Two guide rails and a gear rack have to ride on a lifting ram that is narrower than the rails' spacing. Design the plate between them.

Datum is the middle of the plate's lower end. The ram is a 150 mm square tube, flat over 122 mm, and the plate is welded to it. The rails are 23 mm wide and 810 mm long, at ±95 mm, with M6 every 60 mm, the first at 15 mm. The rack is 24 mm wide and 628 mm long; it starts at 180 mm and its back lies at +52 mm. Five M6 screws hold it at +44 mm, the first at 242.83 mm and then every 125.66 mm. On the same line, one 8 mm pin sits midway between the first two screws and one between the last two; each goes 16 mm into the plate. A stop with a 110 mm wide base sits on the ram itself and reaches 43 mm up from the datum. Two switch targets, 80 mm long, go on the plate's long edge beside the +95 mm rail, with their middles at 141 and 551 mm. Each has two M5 screws 50 mm apart, 11 mm from the rail's seat towards the tube.

In a crash one guide block, 88 mm long, can push 17 kN square to the plate. Rails and rack must be parallel. 20 a year; keep it light, since the drive lifts it.

The rails lie outside the tube, so the plate works as a short bracket. From the tube's flat to the rail is 34 mm: 17 kN over 88 mm bends the plate's full 25 mm there to about 63 MPa. A 12 mm plate would see 274 MPa, over yield.

So I start from 25 mm S235, laser-cut to 810 × 220 mm, and mill 3 mm off for the seats. This happens after welding and stress relief, in one set-up, which makes rails and rack parallel. The cuts leave a shoulder behind the rack and one beside the master rail. The 22 mm also takes blind M6 threads 15 mm deep.

Two windows, 250 × 78 mm, save about 7 kg between one rail and the rack. A notch 120 mm wide and 70 mm long clears the stop. Four M5 threads in one long edge hold the switch targets.

The model, in FreeCAD:

```python
"""Rail pad. The origin is the middle of its lower end, on the tube's side; x runs up the ram, and z from the tube towards the rails."""

import math
import FreeCAD as App
import Part
from FreeCAD import Vector

plate_t = 25
plate_corner = 10
seat_depth = 3
seat_t = plate_t - seat_depth
rail_w = 23
rail_pitch = 60
z_rail_l, z_rail_y = 810, 95
module = 2
tooth_pitch = math.pi * module
rack_back = 22
rack_hole_y = 14
rack_hole_teeth = 20
z_rack_start, z_rack_teeth = 180, 100
rack_pin_d = 8
pinion_teeth = 30
pinion_r = module * pinion_teeth / 2
lead_in = 0.5
pinion_way_d = 76
z_drive_z = 2185
head_above = 90
z_down, z_up = 190, 160
buffer_t = 25
pad_w = 220
pad_notch_w, pad_notch_l, pad_gap = 120, 70, 15
pad_window_l, pad_window_w, pad_window_xs, pad_window_y = 250, 78, (220, 490), -13
ram_top = z_drive_z + head_above + z_down + buffer_t
pad_z = ram_top - pad_gap - z_rail_l
switch_drop = 11
z_switch_at = -189
z_overtravel = 10
dog_l = 80
dog_edge = 15
PITCH = {5: 0.8, 6: 1}
dowel_sunk = 16
drill_point = 118
UP = Vector(0, 0, 1)
REAR = Vector(0, 1, 0)


def drill(d, depth, spot, face):
    """A blind bore with the drill's point below its depth."""
    into = face * -1
    tip = d / 2 / math.tan(math.radians(drill_point / 2))
    return [Part.makeCylinder(d / 2, depth, spot, into),
            Part.makeCone(d / 2, 0, tip, spot + into * depth, into)]


def tapped(size, depth, spots, face=UP):
    """Blind tapped holes, drilled three pitches deeper than the thread."""
    pitch = PITCH[size]
    into = face * -1
    tools = []
    for spot in spots:
        tools.append(Part.makeCylinder(size / 2, depth, spot, into))
        tools += drill(round(size - pitch, 1), 3 * pitch, spot + into * depth, face)
    return tools


def pin_seats(d, spots):
    """Blind H7 seats for dowel pins."""
    into = UP * -1
    tools = []
    for spot in spots:
        tools.append(Part.makeCone(d / 2 + lead_in, d / 2, lead_in, spot, into))
        tools += drill(d, dowel_sunk + 1 - lead_in, spot + into * lead_in, UP)
    return tools


def pair(span, middle=0):
    return middle - span / 2, middle + span / 2


def rail_stations(length):
    count = length // rail_pitch + 1
    return [(length - (count - 1) * rail_pitch) / 2 + k * rail_pitch for k in range(count)]


def rack_stations(teeth, start=0):
    return [start + (k + 0.5) * rack_hole_teeth * tooth_pitch for k in range(teeth // rack_hole_teeth)]


def pin_stations(screws):
    """A rack is pinned between its first two screws and between its last two."""
    return [sum(screws[:2]) / 2, sum(screws[-2:]) / 2]


def track_holes(rails, rail_y, racks, dogs):
    """Holes for rails, rack and dogs."""
    rack_y = pinion_r + rack_hole_y
    return (tapped(6, 15, [Vector(x, y, seat_t) for y in pair(2 * rail_y) for x in rails])
            + tapped(6, 15, [Vector(x, rack_y, seat_t) for x in racks])
            + pin_seats(rack_pin_d, [Vector(x, rack_y, seat_t) for x in pin_stations(racks)])
            + tapped(5, 10, [Vector(x, edge, seat_t - switch_drop) for at, edge, span in dogs for x in pair(span - 2 * dog_edge, at)], REAR))


z_dogs = [(z_drive_z + z_switch_at + way * (travel - z_overtravel + dog_l / 2) - pad_z, pad_w / 2, dog_l) for way, travel in ((-1, z_up), (1, z_down))]
rail_pad_holes = track_holes(rail_stations(z_rail_l), z_rail_y, rack_stations(z_rack_teeth, z_rack_start), z_dogs)
rack_shoulder = pinion_r + rack_back
pad_lanes = [(-pad_w / 2, rail_w / 2 + 2 - z_rail_y), (-pinion_way_d / 2, rack_shoulder), (z_rail_y - rail_w / 2, pad_w / 2)]


def window(along, across, x, y):
    """A cutter through the plate with rounded corners, centred on x, y."""
    block = Part.makeBox(along, across, plate_t, Vector(x - along / 2, y - across / 2, 0))
    return block.makeFillet(plate_corner, [e for e in block.Edges if e.BoundBox.ZLength > plate_t / 2])


def track(length, w, lanes, holes, windows):
    """A plate with milled seats for two rails and a rack."""
    bed = Part.makeBox(length, w, plate_t, Vector(0, -w / 2, 0))
    bed = bed.cut(windows)
    bed = bed.cut([Part.makeBox(length, end - start, seat_depth, Vector(0, start, seat_t)) for start, end in lanes])
    return bed.cut(holes).removeSplitter()


stop_notch = window(2 * pad_notch_l, pad_notch_w, 0, 0)
lightening = [window(pad_window_l, pad_window_w, x, pad_window_y) for x in pad_window_xs]

result = track(z_rail_l, pad_w, pad_lanes, rail_pad_holes, [stop_notch] + lightening)
Part.show(result)
```
